- Guides and seals the piston rod where it leaves a small air cylinder.
- Rod: ground stainless steel, 3.96 mm, moving 10 mm at up to 500 mm/s.
- Datum: the housing's front face. Seat 9 mm across, with a shoulder 10 mm in, where the 8 mm cylinder begins. The groove of a circlip for a 9 mm bore ends 1.5 mm in. Cones lead into the seat.
- Up to 8 bar on the inner end.
- The cylinder gives only 25 N at 5 bar, so the rod's seal must drag little.
- Greased, clean air; 50 a year.

The bush fills the 8.5 mm between circlip groove and shoulder, which gives the rod a long bearing. Brass C360 runs well on ground stainless steel and turns cleanly, with the outside, the 4 mm bore and both seal grooves in one chucking, so they are concentric.

Two 1 mm O-ring cords seal it. The outer one stands still and is squeezed by about a fifth, over a groove floor of 7.44 mm. The rod's slides, so its groove is 5.7 mm across: (5.7 - 3.96) / 2 leaves 0.87 mm for the cord, a squeeze of 13% and less drag.

The grooves are staggered, the rod's 2.2 mm from the inner end and the outer one at 6 mm. That keeps at least 1.6 mm of wall; in one plane only 0.87 mm would be left. The bore's inner end is flared to 4.6 mm, and the outside is 8.94 mm with a lead-in. At 8 bar the air pushes the bush on its circlip with about 41 N.

The part in build123d (millimetres):

```python
"""Rod bush. z = 0 is its inner end, at the seat's shoulder 10 mm behind the housing's front face; z rises toward that face."""

from typing import NamedTuple
from build123d import *

EDGE = 0.3  # broken edges and lead-ins
MOUTH = 0.2  # what the outside's lead-in takes off the diameter
PLAY = 0.06  # of the bush in its seat; taken off the bush
GLAND_W = 1.3  # groove for a 1 mm O-ring cord
GLAND_DEPTH = 0.78  # a fifth of squeeze, with the play of the fit


class Circlip(NamedTuple):
    """DIN 472 ring and its groove."""
    t: float
    groove: float
    slot: float
    lug: float
    back: float
    hole: float
    gap: float


ROD_D = 4
GLAND_D = 9
BUSH_END = 10
GLAND_CLIP, GLAND_CLIP_AT = Circlip(0.8, 9.4, 0.9, 2.5, 1.3, 1, 2.6), 0.6  # DIN 472 9 x 0.8
GLAND_FACE = GLAND_CLIP_AT + GLAND_CLIP.slot
BUSH_L = BUSH_END - GLAND_FACE
BUSH_SEAL_AT, ROD_SEAL_AT, ROD_SEAL_GROOVE = 6, 2.2, 5.7  # the sliding ring is squeezed by an eighth only


def round_body(points):
    """A solid turned about z from (diameter, z) corners."""
    with BuildPart() as body:
        with BuildSketch(Plane.XZ):
            Polygon(*[(d / 2, z) for d, z in points], align=None)
        revolve(axis=Axis.Z)
    return body.part


def gland(outer, root, middle, width=GLAND_W):
    """The four corners of an O-ring groove, with z rising."""
    return [(outer, middle - width / 2), (root, middle - width / 2), (root, middle + width / 2), (outer, middle + width / 2)]


def plug_outside(seat, length):
    """A cap or bush for that seat, with a lead-in at z = 0."""
    d = seat - PLAY
    return [(d - MOUTH, 0), (d, EDGE), (d, length)]


with BuildPart() as bush:
    add(round_body([(ROD_D + 2 * EDGE, 0), *plug_outside(GLAND_D, BUSH_L), (ROD_D, BUSH_L), (ROD_D, EDGE)]))
    add(round_body(gland(GLAND_D, GLAND_D - 2 * GLAND_DEPTH, BUSH_SEAL_AT)), mode=Mode.SUBTRACT)
    add(round_body(gland(ROD_D / 2, ROD_SEAL_GROOVE, ROD_SEAL_AT)), mode=Mode.SUBTRACT)

result = bush.part
```
